Three motor phases, 210 V and up to 66 A for moments, are joined to their supply cable on M5 studs inside a metal terminal box. The studs stand in a row, 20 apart, with hexagon heads 8 across flats and 3.5 high. Ring lugs are 10 wide. The part rests on two bosses with M4 threads 70 apart, in line with the studs, 9 mm above the box's floor, in a space 88 long. A fitter tightens the nuts with one spanner from above. The box gets hot. 5,000 a year.

Nuts that carry current must stay tight when hot. A thermoplastic would creep under them, so I choose bakelite, compression-moulded.

The block is 84 x 22 x 8. Hexagon pockets underneath, 8.4 across flats and 4 deep, stop the studs from turning, so one spanner is enough, and sink the heads 0.5 mm above the underside, away from the metal floor. That leaves 4 mm of solid material clamped under each nut. The fixing screws sit in counterbores, also with 4 mm under them.

Between neighbouring lugs there is 10 mm of air. A barrier 12 high fills the middle of it, so a lug that twists or a loose strand can't bridge two phases. The barriers taper from 3.1 to 2.5 mm to leave the mould.

CAD program (CadQuery, mm):

```python
"""Terminal board. Three studs with their heads sunk below, and a barrier between each two"""

import math
import cadquery as cq

DRAFT_OUT = 1.5
CLEARANCE = {2.5: 2.9, 3: 3.4, 4: 4.5, 5: 5.5}
TERMINALS = (84, 22, 8)
TERMINAL_SCREWS = 70
STUD_PITCH = 20
BARRIER_T, BARRIER_H, STUD_FLOOR = 2.5, 12, 4


def tan(degrees):
    return math.tan(math.radians(degrees))


TERMINAL_POSTS = [(side * TERMINAL_SCREWS / 2, 0) for side in (-1, 1)]
STUDS = [(k * STUD_PITCH, 0) for k in (-1, 0, 1)]


def rounded(size, radius):
    return cq.Sketch().rect(*size).vertices().fillet(radius)


def bosses(places, d, foot, top, draft=DRAFT_OUT):
    """Cones that are d across at top and widen toward foot: bosses, or the holes that core pins leave."""
    wide = d / 2 + abs(top - foot) * tan(draft)
    radii = (wide, d / 2) if top > foot else (d / 2, wide)
    cone = cq.Solid.makeCone(*radii, abs(top - foot))
    return (
        cq.Workplane("XY", origin=(0, 0, min(foot, top)))
        .pushPoints(places)
        .eachpoint(lambda loc: cone.moved(loc), useLocalCoordinates=True)
    )


length, width, height = TERMINALS
part = cq.Workplane("XY").placeSketch(rounded((length, width), 4)).extrude(height, taper=DRAFT_OUT)

barrier = (
    cq.Workplane("XY")
    .placeSketch(rounded((BARRIER_T + 0.6, width - 2), 1))
    .extrude(BARRIER_H, taper=DRAFT_OUT)
)
for side in (-1, 1):
    part = part.union(barrier.translate((side * STUD_PITCH / 2, 0, height)))

corner = 4.2 / math.cos(math.radians(30))
hexagon = [
    (corner * math.cos(math.radians(a)), corner * math.sin(math.radians(a)))
    for a in range(0, 360, 60)
]
head = cq.Workplane("XY").polyline(hexagon).close().extrude(height - STUD_FLOOR, taper=1)
for x, y in STUDS:
    part = part.cut(head.translate((x, y, 0)))

part = part.cut(bosses(STUDS, 5.2, height, height - STUD_FLOOR, 1))
part = part.cut(bosses(TERMINAL_POSTS, 8.8, height, height - STUD_FLOOR, 1))
part = part.cut(bosses(TERMINAL_POSTS, CLEARANCE[4], height - STUD_FLOOR, 0, 1))

result = part
```
